The nose of a toy cat is a push button that works a switch deep in the head. Yearly need: 100,000.

Datum: the front of the circuit board behind the nose, at the middle of the nose opening. X is sideways, Y up, Z forward, in mm.
- Opening in the face: a triangle with corners (±6.5, 3) and (0, −5), rounded by 2 and grown by 0.3 all round. It narrows forward by 1° a side.
- The face stops the button at z = 14.8, on a rim that reaches about 1.5 beyond the triangle.
- Switch: centred at (0, 0.3), its plunger 3.5 across, top at z = 5.0 when free, travel 1.3, force 1.6 N.
- The nose must stand out to between z = 21 and 24, not rattle, and not come out forward.

The button has to bridge almost 10 mm between its stop and the switch, and stay quiet. One ABS moulding does both.

- A flange 1.3 mm wider than the triangle and 1.2 thick lies behind the opening and keeps the nose in.
- A 1.6 mm pin reaches back to z = 4.7. It holds the plunger 0.3 mm in, so the switch's own spring presses the flange on its seat and nothing rattles. That leaves 1.0 mm of travel.
- The pin stands at y = 0.3, over the plunger's middle. A web 1.1 mm thick steadies its root.
- The body is hollow, with side walls of about 1.1 mm, so that the thick nose doesn't sink in the mould. Over the pin and its web a faint sink mark can still show, since the pin is 2.0 mm thick and the web 1.35 mm where they meet the 1.8 mm front. If the first mouldings show one, a matt texture cut into the mould for the front makes it less plain.
- The front stands at z = 22.5, with its edge rounded by 1.7 mm for the finger.
- Sides with 1° of draft follow the opening.

The model, in CadQuery:

```python
"""Nose. Z counts from the head's centre, so the brief's datum, the front of the board, lies at Z = 16 (FACE_BOARD_FRONT). X and Y are the brief's."""

from math import radians, tan
import cadquery as cq

DRAFT = 1
WELL_DRAFT = 0.7
TACT_SWITCH_H = 5
NOSE_PRELOAD = 0.3  # the nose holds the switch's plunger so far in, and so is pressed on its seat
RIB = 1.1
NOSE_CORNERS = ((-6.5, 3), (0, -5), (6.5, 3))
NOSE_SEAT = 30.8
NOSE_TOP = 38.5
NOSE_PIN = 0.3
FACE_BOARD_FRONT = 16


def taper(d, y, z0, z1, draft=DRAFT):
    """A boss or hole along Z with draft: d across at z0, growing toward z1."""
    return cq.Workplane("XY", origin=(0, y, z0)).circle(d / 2).extrude(z1 - z0, taper=-draft)


def blade(long, thick, y, z0, z1, draft=DRAFT):
    """A rib or pocket along Z with draft: long by thick at z0, growing toward z1."""
    height = z1 - z0
    grow = height * tan(radians(draft))
    return cq.Workplane("XZ", origin=(0, y, z0)).wedge(
        long, height, thick, -grow, -grow, long + grow, thick + grow, centered=(True, False, True)
    )


def nose_outline(z, more=0):
    # in and out again rounds the corners by 2
    return (
        cq.Workplane("XY", origin=(0, 0, z))
        .polyline(NOSE_CORNERS)
        .close()
        .offset2D(-2)
        .offset2D(2 + more)
    )


nose = (
    nose_outline(NOSE_SEAT)
    .extrude(NOSE_TOP - NOSE_SEAT, taper=DRAFT)
    .faces(">Z")
    .edges()
    .fillet(1.7)
    .union(nose_outline(NOSE_SEAT - 1.2, 1.3).extrude(1.2))
    .cut(nose_outline(NOSE_SEAT - 1.2, -1.1).extrude(NOSE_TOP - NOSE_SEAT - 0.6, taper=1))
    .union(taper(1.6, NOSE_PIN, FACE_BOARD_FRONT + TACT_SWITCH_H - NOSE_PRELOAD, NOSE_TOP - 1, WELL_DRAFT))
    .union(blade(RIB, 5, -0.4, NOSE_SEAT - 1.2, NOSE_TOP - 1.5))  # the web that steadies the pin
)

result = nose
```
